One shaft in a prosthetic hand carries a slip clutch and drives a 48-tooth wheel, module 0.5 and profile shift −0.35, at a quarter of its own speed and 15 mm centre distance. From the end of a needle bearing, 5 mm bore and 9 mm long, the wheel's teeth lie at −4.6 to −0.6 mm. Two clutch plates, bored 4.1 mm with flats 3.1 mm apart, start at 9.5 mm; disc springs with a 4.2 mm bore begin at 15.9 mm, and two M4 nuts at 20.1 to 24.1 mm load the pack with up to 970 N. A flanged bush of 3 mm bore supports the far end from 24.75 to 28.75 mm. The clutch slips at 1.25 N m, which is the worst load; grease throughout, 1,000 a year.

A quarter of 48 is 12 teeth. Shifted by +0.35 to match the wheel, they are only 5.1 mm across at the root, so no separate pinion would fit on the 5 mm shaft: the teeth are hobbed into it. They stop 0.5 mm short of the bearing, clear of its lips.

At slip the teeth carry 1.25 / 0.003 = 417 N, or 444 N with the 20° pressure angle. Hung 7 mm outside the bearing's middle, that bends the 5 mm section at about 255 MPa. The worst place lies beyond the bearing, for the moment fades only towards the bush: at the step to 4 mm 2.44 N m are left, on a flatted section of 4.85 mm³, which bends at about 500 MPa. With 90 MPa from the springs' pull and about 160 MPa of shear from the torque, that makes some 650 MPa, and the first turns of the M4 thread see about as much. Pre-hardened 42CrMo4, which yields at about 900 MPa in so thin a bar, takes it, and pinion and needle track are induction hardened to 56 HRC.

Beyond the bearing the shaft steps to 4 mm with two flats 3 mm apart, which turn the plates, and an M4 thread from the springs on. The shoulder of that step takes the springs' 970 N at about 117 MPa. The last 4.3 mm is a 2.96 mm journal, ground like the needle track; its shoulder leaves 0.25 mm of float before the bush.

The model, in CadQuery:

```python
"""Clutch shaft. Z runs from the pinion to the journal; the bearing's end, from which the brief measures, lies at z = 1.5."""

import math
import cadquery as cq

RUN = 0.04  # play of a running fit, off the shaft
EDGE = 0.3  # lead-in chamfer
CLUTCH_GEAR = (0.5, 12, 0.35)
PRESSURE_ANGLE = 20
BACKLASH = 0.06  # in modules, off each tooth


def tip_d(gear):
    return gear[0] * (gear[1] + 2 + 2 * gear[2])


def polar(radius, angle):
    return radius * math.cos(math.radians(angle)), radius * math.sin(math.radians(angle))


SHEET = 3
FAR_Y = 4.5
WHEEL_Y = (-3.1, 0.9)
NEEDLE_BEARING_BORE = 5
NEEDLE_BEARING_L = 9
CLUTCH_BEARING_Y = FAR_Y - SHEET  # the needle bearing's end, on the pinion's side
LIP_ROOM = 0.5  # nothing that turns comes nearer to the cup's lips
CLUTCH_Y = CLUTCH_BEARING_Y + NEEDLE_BEARING_L + LIP_ROOM
CLUTCH_AF = 3
JOURNAL_Y = (26, 30.3)
CLUTCH_SHAFT = [(tip_d(CLUTCH_GEAR), WHEEL_Y[0], CLUTCH_BEARING_Y - LIP_ROOM), (NEEDLE_BEARING_BORE, CLUTCH_BEARING_Y - LIP_ROOM, CLUTCH_Y),
                (4, CLUTCH_Y, JOURNAL_Y[0]), (3 - RUN, *JOURNAL_Y)]


def half_section(steps, edge=EDGE):
    """Points (radius, z) of half the section of a round piece, with a chamfer at both ends."""
    points = [(d / 2, z) for d, *span in steps for z in span]
    (r0, z0), (r1, z1) = points[0], points[-1]
    return [(0, z0), (r0 - edge, z0), (r0, z0 + edge), *points[1:-1], (r1, z1 - edge), (r1 - edge, z1), (0, z1)]


def flank(module, teeth, shift, thin=BACKLASH, addendum=1.0, dedendum=1.25):
    """Points (radius, half angle) of an involute flank: its root, and three from the start of the involute to the tip."""
    alpha, pitch = math.radians(PRESSURE_ANGLE), module * teeth / 2
    base, root, tip = pitch * math.cos(alpha), pitch + module * (shift - dedendum), pitch + module * (shift + addendum)
    at_base = (math.pi / 2 + 2 * shift * math.tan(alpha) - thin) / teeth + math.tan(alpha) - alpha
    start = max(base, root)
    rolls = [(r, math.acos(min(1, base / r))) for r in (root, start, (start + tip) / 2, tip)]
    return [(r, math.degrees(at_base - math.tan(a) + a)) for r, a in rolls]


def tooth_gaps(gear, z, length):
    """All that the hob takes from a blank, from height z up; a tooth stands on +X."""
    side, step = flank(*gear, addendum=1.1), 360 / gear[1]
    root, root_angle = side[0]
    gaps = cq.Workplane("XY", origin=(0, 0, z)).circle(tip_d(gear)).moveTo(*polar(root, -root_angle))
    for k in range(gear[1]):
        up, down = ([polar(r, k * step + way * a) for r, a in side] for way in (-1, 1))
        gaps = (
            gaps.lineTo(*up[1])
            .threePointArc(up[2], up[3])
            .lineTo(*down[3])
            .threePointArc(down[2], down[1])
            .lineTo(*down[0])
            .lineTo(*polar(root, (k + 1) * step - root_angle))
        )
    return gaps.close().extrude(length)


shaft = cq.Workplane("XZ").polyline(half_section(CLUTCH_SHAFT)).close().revolve(360, (0, 0), (0, 1))
shaft = shaft.cut(tooth_gaps(CLUTCH_GEAR, WHEEL_Y[0], CLUTCH_SHAFT[0][2] - WHEEL_Y[0]))

flats = (
    cq.Workplane("XY", origin=(0, 0, CLUTCH_Y))
    .pushPoints([(0, CLUTCH_AF / 2 + 1), (0, -CLUTCH_AF / 2 - 1)])
    .rect(6, 2)
    .extrude(20)
)
result = shaft.cut(flats)
```
